The rotor cap joins propeller, shaft and magnet ring in a drone outrunner. Heights are from the mounting face.

- **Propeller:** seat at 44, four M4 screws on a 30 mm circle, reaching down to 31.
- **Shaft:** 12.04 mm, pressed in from above; its collar, 15.5 × 1.6, bears at 41.9.
- **Shim:** 18 mm across, top at 31.
- **Steel ring:** bore 88, outside 91.6, top edge at 34.
- **Magnets:** forty, 5.6 wide, between 42 and 44 radius, tops at 31. They need even spacing while glued.
- **Fixed parts below:** bearing tube 28 across, up to 30; hub 57 across, up to 28; coils up to 34.6.

It carries 160 N of pull and 5.9 N m, at up to 5,550 rpm and from -10 to 60 °C. Cooling air leaves through it, and spray must be kept off the bearing. Keep it light. 6,000 a year.

Ring and shaft must run true to each other, so the bore and ring spigot are turned in one chucking from 6061-T6. Milling and black anodising follow.

The spigot is 88.08 mm, at least 0.058 mm tight in the ring. At -10 °C over 0.025 mm remains. Below it, fingers 2.5 mm long stand between 5.75 mm seats and space the magnets.

Eight spokes, 4 mm wide and 5 mm deep, leave large vents and fan the air. At peak torque each sees about 18 N over 20 mm, or 27 MPa. Their underside at 36 clears the coils by 1.4 mm.

The hub is 13 mm deep at the screws, so they find thread all the way down to 31. Four 8 mm pockets between the threads lighten it from below. A lip under the hub reaches 1 mm below the top of the bearing tube and sheds spray. A 16 mm counterbore sinks the shaft's collar below the propeller seat.

CAD program (build123d, mm):

```python
"""Rotor cap. Its deep spokes fan the coils, its fingers space the magnets, and the lip under its hub keeps spray off the bearing."""

from build123d import *

UP = (Align.CENTER, Align.CENTER, Align.MIN)
LEAD_IN = 0.4  # chamfer at the mouth of every fit
M4_MOUTH = 4.5
BEARING_BORE = 12
BEARING_W = 6
UPPER_BEARING_Z = 24
SHIM_Z = UPPER_BEARING_Z + BEARING_W
SHIM_T = 1
STACK_H = 18
STACK_Z = 13
TUBE_H = SHIM_Z
RING_D, BELL_EDGE_Z = 91.6, 34.5
RING_BORE, RING_Z, RING_H = 88, 11.5, 22.5
MAGNETS = 40
MAGNET_W = 5.6
CAP_Z, CAP_UNDER_Z, CAP_TOP_Z, CAP_FACE_D = RING_Z + RING_H, 36, 41, 81
CAP_SPIGOT_D, CAP_RECESS_D = RING_BORE + 0.08, 84.8  # a land of 2.6 above the magnets, 0.025 tight at the least at -10 C
FINGER_L, MAGNET_SEAT_W, MAGNET_TOP_Z = 2.5, MAGNET_W + 0.15, STACK_Z + STACK_H
CAP_HUB_D, CAP_HUB_Z, LIP_BORE, LIP_Z, PROP_SEAT_Z = 38, SHIM_Z + SHIM_T, 35.6, TUBE_H - 1, 44
CAP_POCKET_D, CAP_POCKET_PCD, CAP_POCKET_DEPTH = 8, 26.6, 10  # lighten the hub from below, between its threads
VENTS, VENT_R, BLADE_W, VENT_FILLET = 8, (21.8, 41.4), 4, 3.3
PROP_HOLES, PROP_PCD, PROP_THREAD = 4, 30, 4  # M4 on a 30 circle, for the propeller's hub
COLLAR_SEAT_D = 16
COLLAR_Z = PROP_SEAT_Z - 2.1


def section(points):
    """Half of a turned piece's section, from (diameter, z) corners; a third number is the radius of the hollow that leads there."""
    with BuildSketch(Plane.XZ) as half:
        with BuildLine():
            for (d0, z0, *_), (d1, z1, *radius) in zip(points, points[1:] + points[:1]):
                RadiusArc((d0 / 2, z0), (d1 / 2, z1), *radius) if radius else Line((d0 / 2, z0), (d1 / 2, z1))
        make_face()
    return half.sketch


def circles(part, *places):
    """The part's round edges at these (diameter, z)."""
    return [e for e in part.edges().filter_by(GeomType.CIRCLE) for d, z in places
            if abs(2 * e.radius - d) < 1e-3 and abs(e.arc_center.Z - z) < 1e-3]


def sectors(radii, count, web, corner):
    """Round-cornered openings between two radii, parted by parallel webs; the first web lies on +x."""
    with BuildSketch() as openings:
        Circle(radii[1])
        Circle(radii[0], mode=Mode.SUBTRACT)
        with PolarLocations(radii[1] / 2 + 1, count):
            Rectangle(radii[1], web, mode=Mode.SUBTRACT)
        fillet(openings.vertices(), corner)
    return openings.sketch


finger_z = MAGNET_TOP_Z - FINGER_L
with BuildPart() as cap:
    revolve(section([
        (BEARING_BORE, CAP_HUB_Z), (LIP_BORE, CAP_HUB_Z), (LIP_BORE, LIP_Z), (CAP_HUB_D, LIP_Z),
        (CAP_HUB_D, CAP_UNDER_Z), (CAP_RECESS_D, CAP_UNDER_Z), (CAP_RECESS_D, finger_z), (CAP_SPIGOT_D, finger_z),
        (CAP_SPIGOT_D, CAP_Z), (RING_D, CAP_Z), (RING_D, BELL_EDGE_Z), (CAP_FACE_D, CAP_TOP_Z), (CAP_HUB_D, CAP_TOP_Z),
        (CAP_HUB_D, PROP_SEAT_Z), (COLLAR_SEAT_D, PROP_SEAT_Z), (COLLAR_SEAT_D, COLLAR_Z), (BEARING_BORE, COLLAR_Z)]), Axis.Z)
    chamfer(circles(cap, (BEARING_BORE, COLLAR_Z), (CAP_SPIGOT_D, finger_z)), LEAD_IN)
    with BuildSketch(Plane.XY.offset(CAP_UNDER_Z)):
        add(sectors(VENT_R, VENTS, BLADE_W, VENT_FILLET))
    extrude(amount=PROP_SEAT_Z, mode=Mode.SUBTRACT)
    with BuildSketch(Plane.XY.offset(finger_z)):
        with PolarLocations(RING_BORE / 2, MAGNETS):
            Rectangle(2 * MAGNET_SEAT_W, MAGNET_SEAT_W)
    extrude(amount=FINGER_L, mode=Mode.SUBTRACT)
    with Locations((0, 0, PROP_SEAT_Z)), PolarLocations(PROP_PCD / 2, PROP_HOLES):
        CounterSinkHole(PROP_THREAD / 2, M4_MOUTH / 2, counter_sink_angle=90)
    with Locations((0, 0, CAP_HUB_Z)), PolarLocations(CAP_POCKET_PCD / 2, PROP_HOLES, 180 / PROP_HOLES):
        Cylinder(CAP_POCKET_D / 2, CAP_POCKET_DEPTH, align=UP, mode=Mode.SUBTRACT)

result = cap.part
```
